This inner half of a small robot's gearbox also holds the drive motor on the chassis. From the axle at the chassis wall (x toward the motor, z outward), it seats a 7 × 2 mm bearing at z = 0.9, loaded by up to 33 N, and clears gears of 25.5 mm on the axle and 9.5 mm at x = 16.5. There a gearhead, 10 mm along x, 12 mm wide and 9 mm long, lies inward between chassis walls at y = ±6.1 to ±8.1, which end at x = 18 and run from z = −0.2 to −10.7; two chassis hooks at y = ±8.7, 1.6 mm thick, with stems from x = −8.2 to −4.2, have tips that reach on to x = −9.6 over a 1.36 mm throat. A cover with a 1.2 mm wall, its outline 18.3 mm in radius round the axle and 12.5 mm round the motor, must attach by three 5.2 mm windows, centred on the outline at (−18.3, 0) and (14.4, ±14.1), with ledges at z = 9.2. Customers fit it by hand, without play; 10,000 a year.

Everything must hold by hand pressure alone, so I mould the housing in ABS with its own slots, clips and arms. A 1.4 mm plate follows the cover's outline. Two slots take the chassis hooks, whose 1.36 mm throat squeezes the plate.

At the other end a hood 8.2 mm long closes over the gearhead, with crush ribs that press it onto its seat. Two clip arms reach behind the chassis walls. Their catches slope by 15 degrees, so they draw tight and pull two small feet onto the walls' ends.

On the outer side, a 1.2 mm wall with crush ribs centres the cover, and three arms, 4.8 mm wide, snap into its windows. The arms, wall and boss stand on 0.7 mm radii, because sharp roots would crack. The bearing is a light press in a 6.97 mm seat, inside a 9.4 mm boss.

The plate is open under each catch, so the mould's halves reach through and need no slides.

The model, in build123d:

```python
"""Gearbox housing."""

import math
from build123d import *

LOW = (Align.CENTER, Align.CENTER, Align.MIN)
HIGH = (Align.CENTER, Align.CENTER, Align.MAX)
SIDES = (-1, 1)
DRAFT = 0.6  # the least, on the deep walls of the mouldings
LEAN = math.tan(math.radians(DRAFT))
SHUT_OFF = 3  # the taper of clips and snap arms, where one half of a mould shuts on the other
LEAD_IN = 0.3
PLAY = 0.2  # the hood's room round the gearhead, half of it on each side
CRUSH, CRUSH_H, CRUSH_W = 0.04, 0.4, 1.2  # crush ribs: how far they stand into what they hold, and their section
CATCH_SLOPE = math.tan(math.radians(15))  # the gearbox's catches draw tight, and friction locks them
BEARING_W = 2
SEAT_BOSS_D = 9.4
SEAT_HOLE = 5.6
SEAT_D = 6.97  # a light press, which leaves 9 MPa in the ABS boss
INNER_BEARING_Z = 0.9
MODULE = 0.5
GEAR_TEETH = 49
PINION_TEETH = 17
CENTRES = MODULE * (GEAR_TEETH + PINION_TEETH) / 2
CASE_R, NOSE_R, CASE_H, PLATE, CASE_WALL = 18.3, 12.5, 12.5, 1.4, 1.2
SEAM, CASE_EDGE_R = 0.3, 0.7  # the groove between housing and cover, and the round on the housing's edges
LIP_INSET, LIP_TOP, LIP_DRAFT = 1.3, 8, 1.2  # the housing's wall inside the cover
LIP_RIBS, NOSE_RIB = (90, 145), 45  # angles of its crush ribs, round the axle and round the motor
FOOT_X, FOOT_D = 10.8, 1.8  # two feet on the housing's back
SNAP_W, SNAP_GAP, SNAP_INSET, SNAP_T, SNAP_BARB, SNAP_LEDGE, SNAP_TOP, SNAP_ALONG = 4.8, 1, 1.4, 1, 0.7, 9.2, 11, 8.5
ROOT_R = 0.7  # where the housing's wall, boss and arms meet its plate: half the plate
HOOD_L, HOOD_WALL = 8.2, 1.4
CLIP_X, CLIP_Y, CLIP_T, CLIP_BARB, CLIP_NOSE = (12.2, 17.6), 8.35, 1.3, 0.8, 3
HOOK_Y = 8.7
HOOK_T = 1.6
HOOK_Z = (-8.2, -4.2)
HOOK_SLOT_L = 7
MOTOR_W = 12
MOTOR_H = 10
MID_PLATE_Z = -5.6
BOX_W = 61.4
BOX_X = BOX_W / 2
RAIL_Z = 5
SEAT_WALL_Y = (6.1, 8.1)
SEAT_WALL_IN = 20
SEAT_WALL_TOP = 18
SEAT_WALL_BACK = 0.2
CLIP_CATCH = BOX_X - SEAT_WALL_IN - 0.1


def drafted(sketch, z0, z1, draft=DRAFT):
    """The sketch drawn from z0 to z1, up or down, its walls leaning in by the draft."""
    prisms = [Solid.extrude_taper(f if f.normal_at().Z > 0 else -f, (0, 0, abs(z1 - z0)), draft) for f in sketch.faces()]
    return [(p if z1 > z0 else p.mirror(Plane.XY)).moved(Location((0, 0, z0))) for p in prisms]


def patch(x0, x1, y0, y1):
    """A rectangle between two x and two y."""
    return Face.make_rect(abs(x1 - x0), abs(y1 - y0), Plane(origin=((x0 + x1) / 2, (y0 + y1) / 2, 0)))


def block(x0, x1, y0, y1, z0, z1):
    return Solid.make_box(abs(x1 - x0), abs(y1 - y0), abs(z1 - z0), Plane(origin=(min(x0, x1), min(y0, y1), min(z0, z1))))


def polar(r, angle, centre=(0, 0)):
    return centre[0] + r * math.cos(math.radians(angle)), centre[1] + r * math.sin(math.radians(angle))


def crush_rib(z0, z1, lean=0.0):
    """A pointed rib along z, whose crest stands by CRUSH past x = 0, leans back by lean, and falls away in a lead-in at z1."""
    knee = z1 - math.copysign(2 * LEAD_IN, z1 - z0)
    with BuildPart(mode=Mode.PRIVATE) as rib:
        for z, back in ((z0, 0), (knee, 0), (z1, CRUSH_H * 0.75)):
            with BuildSketch(Plane((CRUSH - back - lean * abs(z - z0), 0, z))):
                Polygon((0, 0), (-CRUSH_H, CRUSH_W / 2), (-CRUSH_H, -CRUSH_W / 2), align=None)
        loft(ruled=True)
    return rib.part


FLANK = math.degrees(math.acos((CASE_R - NOSE_R) / CENTRES))  # where the straight flanks leave the two rounds


def pear(inset):
    """The gearbox's outline, so far inside."""
    big, small, nose = CASE_R - inset, NOSE_R - inset, (CENTRES, 0)
    with BuildSketch(mode=Mode.PRIVATE) as outline:
        with BuildLine():
            ThreePointArc(polar(big, FLANK), (-big, 0), polar(big, -FLANK))
            Line(polar(big, -FLANK), polar(small, -FLANK, nose))
            ThreePointArc(polar(small, -FLANK, nose), polar(small, 0, nose), polar(small, FLANK, nose))
            Line(polar(small, FLANK, nose), polar(big, FLANK))
        make_face()
    return outline.sketch


def snap_places():
    """The three cover snaps: on the outline, x pointing outward."""
    return [Location((-CASE_R, 0, 0), 180)] + [Location(polar(SNAP_ALONG, s * (FLANK - 90), polar(CASE_R, s * FLANK)), s * FLANK) for s in SIDES]


def lip_rib_places():
    """The crush ribs that centre the cover: on its inner wall, x pointing outward."""
    rounds = [(CASE_R, angle, (0, 0)) for angle in LIP_RIBS] + [(NOSE_R, NOSE_RIB, (CENTRES, 0))]
    return [Location(polar(r - CASE_WALL, s * angle, centre), s * angle) for r, angle, centre in rounds for s in SIDES]


with BuildPart() as housing:
    add(drafted(pear(0), 0, PLATE))
    chamfer(housing.edges().group_by(Axis.Z)[-1], SEAM)
    fillet(housing.edges().group_by(Axis.Z)[0], CASE_EDGE_R)
    with BuildPart():
        add(drafted(pear(LIP_INSET), PLATE, LIP_TOP, LIP_DRAFT))
        with BuildPart(mode=Mode.SUBTRACT) as room:
            add(drafted(pear(LIP_INSET + CASE_WALL), LIP_TOP, PLATE, LIP_DRAFT))
            fillet(room.edges().group_by(Axis.Z)[0], ROOT_R)
    with Locations(lip_rib_places()):
        add(crush_rib(PLATE, LIP_TOP, LEAN))

    # Seat of the inner bearing
    with Locations((0, 0, PLATE)):
        Cone(SEAT_BOSS_D / 2 + 0.1, SEAT_BOSS_D / 2, INNER_BEARING_Z + BEARING_W - PLATE - 0.1, align=LOW)
    fillet(housing.edges().filter_by(GeomType.CIRCLE).filter_by(lambda e: abs(e.radius - SEAT_BOSS_D / 2 - 0.1) < 0.001), ROOT_R)
    with Locations((0, 0, INNER_BEARING_Z)):
        Cylinder(SEAT_D / 2, BEARING_W, align=LOW, mode=Mode.SUBTRACT)
        Hole(SEAT_HOLE / 2, 2)
    chamfer(housing.edges().filter_by(GeomType.CIRCLE).filter_by(lambda e: abs(e.radius - SEAT_D / 2) < 0.001).sort_by(Axis.Z)[-1], LEAD_IN)

    # Three tapered snap arms, free of the wall and notched out of the flange; their sloped catches draw the cover down
    half, back, catch = SNAP_W / 2, SNAP_INSET + SNAP_T, SNAP_LEDGE - CRUSH
    with BuildPart(mode=Mode.PRIVATE) as arm:
        with BuildSketch(Plane.XZ) as section:
            root = (-back - 0.15, PLATE)
            Polygon(root, (-back - 1.1, PLATE), (-back - 1.1, 0), (-SNAP_INSET - 0.1, 0), (-SNAP_INSET, catch), (SNAP_BARB - SNAP_INSET, catch + SNAP_BARB * CATCH_SLOPE),
                    (SNAP_BARB - SNAP_INSET - 0.02, catch + 0.5), (-SNAP_INSET - 0.25, SNAP_TOP), (-back, SNAP_TOP), align=None)
            fillet(section.vertices().sort_by_distance((*root, 0))[0], ROOT_R)
        extrude(amount=SNAP_W, both=True)
        add(drafted(patch(-5, 2, -half, half), 0, CASE_H, SHUT_OFF), mode=Mode.INTERSECT)
    with Locations(snap_places()):
        add(drafted(patch(-back - 1 - ROOT_R, 2, -half - SNAP_GAP - 0.1, half + SNAP_GAP + 0.1), LIP_TOP, PLATE), mode=Mode.SUBTRACT)
        add(block(-back - 0.1, 2, -half - SNAP_GAP, half + SNAP_GAP, 0, PLATE), mode=Mode.SUBTRACT)
        add(arm.part)

    # Hood over the gearhead, stepping out over the chassis walls; its crush ribs press the motor onto its seat
    top, side = CENTRES + (MOTOR_H + PLAY) / 2, (MOTOR_W + PLAY) / 2
    with BuildSketch(mode=Mode.PRIVATE) as hood:
        add(patch(SEAT_WALL_TOP + 0.2, top + HOOD_WALL, -side - HOOD_WALL + 0.3, side + HOOD_WALL - 0.3))
        add(patch(SEAT_WALL_TOP + 0.2, top - 0.6, -SEAT_WALL_Y[1] - 0.4, SEAT_WALL_Y[1] + 0.4))
        add(patch(CENTRES, top, -side, side), mode=Mode.SUBTRACT)
        fillet(hood.vertices().group_by(Axis.X)[-1], CASE_EDGE_R)
    add(drafted(hood.sketch, 0, -HOOD_L))
    for s in SIDES:
        with Locations(Location((CENTRES + MOTOR_H / 2, s * MOTOR_W / 4), 180), Location((CENTRES + MOTOR_H / 3, s * MOTOR_W / 2), -90 * s)):
            add(crush_rib(0, MID_PLATE_Z - 1))

    # Two tapered clip arms, whose sloped catches behind the chassis walls draw two feet onto the walls' ends
    with Locations([(FOOT_X, s * sum(SEAT_WALL_Y) / 2) for s in SIDES]):
        Cylinder(FOOT_D / 2, SEAT_WALL_BACK + CRUSH, align=HIGH)
    y = CLIP_Y - CLIP_CATCH * LEAN
    with BuildPart(mode=Mode.PRIVATE) as clip:
        with BuildSketch(Plane.YZ) as section:
            root = (CLIP_Y + CLIP_T, 0)
            Polygon((CLIP_Y, PLATE), (CLIP_Y, 0), (y, -CLIP_CATCH), (y - CLIP_BARB, -CLIP_CATCH - CLIP_BARB * CATCH_SLOPE), (y - CLIP_BARB + 0.02, -CLIP_CATCH - 0.7),
                    (y + 0.2, -CLIP_CATCH - CLIP_NOSE), (y + CLIP_T - 0.1, -CLIP_CATCH - CLIP_NOSE), root, (CLIP_Y + 2 * CLIP_T, 0), align=None)
            fillet(section.vertices().sort_by_distance((*root, 0))[0], ROOT_R)
        extrude(amount=CASE_R, both=True)
        add(drafted(patch(*CLIP_X, 0, CASE_R), 0, -CLIP_CATCH - CLIP_NOSE, SHUT_OFF), mode=Mode.INTERSECT)
    add([clip.part, clip.part.mirror(Plane.XZ)])

    # Window for the motor's shaft, and slots whose ends and crush ribs bear on the chassis hooks
    with BuildSketch():
        add(patch(*CLIP_X, -CLIP_Y, CLIP_Y))
        add(patch(CLIP_X[0], top - 0.7, 1 - side, side - 1))
        for s in SIDES:
            add(patch(HOOK_Z[0], HOOK_Z[0] + HOOK_SLOT_L, s * (HOOK_Y - HOOK_T / 2 - 0.1), s * (HOOK_Y + HOOK_T / 2 + 0.1)))
    extrude(amount=PLATE, mode=Mode.SUBTRACT)
    with Locations([Location((-RAIL_Z, s * (HOOK_Y - HOOK_T / 2)), 90 * s) for s in SIDES]):
        add(crush_rib(PLATE, 0))

result = housing.part
```
